Design the former for a 12 V magnet coil. It takes 266 turns of 0.9 mm enamelled wire, laid as 19 layers of 14.

The coil goes into a steel channel, measured here from the shaft axis and the channel floor: radius 46 to 66, 19 mm deep, with 3 mm radii in the bottom corners. Epoxy is then poured in to 18.9 mm and has to get underneath and cover everything. Two leads, 2.5 mm thick and 3.2 mm apart, are spliced to the winding and leave underneath it, towards a hole in the outer bottom corner at 0°.

The coil may reach 120 °C. The former has to keep wire off steel; after potting it carries no load. Yearly need: 50,000.

Glass-filled nylon, PA6-GF30, stands 120 °C and insulates, and at this volume an injection mould pays.

The spool is 17 mm high and runs from radius 46.5 to 65.5, 0.5 mm clear of the outer wall and at least 0.3 mm of the inner. Barrel and flanges start at 1.2 mm. The flanges thin to about 0.8 mm at the rim, because their inner faces taper for the slides that form the winding space. That space is 14.6 mm high at the barrel, enough for 14 turns. The bore has 0.6° of draft.

Three feet, 2 mm across and 1.5 mm high, hold the spool off the floor so that resin runs under it. They also lift its lower rim clear of the channel's corner radius. The top then stands at 18.5 mm, covered by 0.4 mm of resin.

A 6.5 mm notch through the lower flange only, at 0°, lets both leads out; together they are 5.7 mm wide.

The model, in CadQuery:

```python
"""Bobbin. The axis is the shaft's; z = 0 is the underside of the lower flange, 1.5 mm above the channel floor."""

import cadquery as cq
from math import radians, tan

COIL_R = 56
BOBBIN_W, BOBBIN_H, BOBBIN_T, FEET, FOOT_D, FOOT_H, NOTCH_W = 19, 17, 1.2, 3, 2, 1.5, 6.5
BOBBIN_R = COIL_R - BOBBIN_W / 2
MOULD_DRAFT = 0.6


def spool(width):
    """The room between the bobbin's flanges, which taper for the mould's slides."""
    r, low, high, lean = BOBBIN_R + BOBBIN_T, BOBBIN_T, BOBBIN_H - BOBBIN_T, width * tan(radians(2 * MOULD_DRAFT))
    return (
        cq.Workplane("XZ")
        .polyline([(r, low), (r + width, low - lean), (r + width, high + lean), (r, high)])
        .close()
        .revolve(360, (0, 0, 0), (0, 1, 0))
        .edges(cq.selectors.RadiusNthSelector(0))
        .fillet(BOBBIN_T / 4)
    )


def bobbin_bore():
    return [(BOBBIN_R - BOBBIN_H * tan(radians(MOULD_DRAFT)), BOBBIN_H), (BOBBIN_R, 0)]


body = (
    cq.Workplane("XZ")
    .polyline([*bobbin_bore(), (BOBBIN_R + BOBBIN_W, 0), (BOBBIN_R + BOBBIN_W, BOBBIN_H)])
    .close()
    .revolve(360, (0, 0, 0), (0, 1, 0))
    .cut(spool(BOBBIN_W))
)

# the leads' way out
notch = (
    cq.Workplane("XY")
    .box(BOBBIN_W, NOTCH_W, BOBBIN_H, centered=(False, True, True))
    .translate((BOBBIN_R + 1.5 * BOBBIN_T, 0, 0))
)

# feet let the resin run underneath
feet = (
    cq.Workplane("XY")
    .workplane(invert=True)
    .polarArray(COIL_R, 180 / FEET, 360, FEET)
    .circle(FOOT_D / 2)
    .extrude(FOOT_H, taper=MOULD_DRAFT)
)

result = body.cut(notch).union(feet)
```
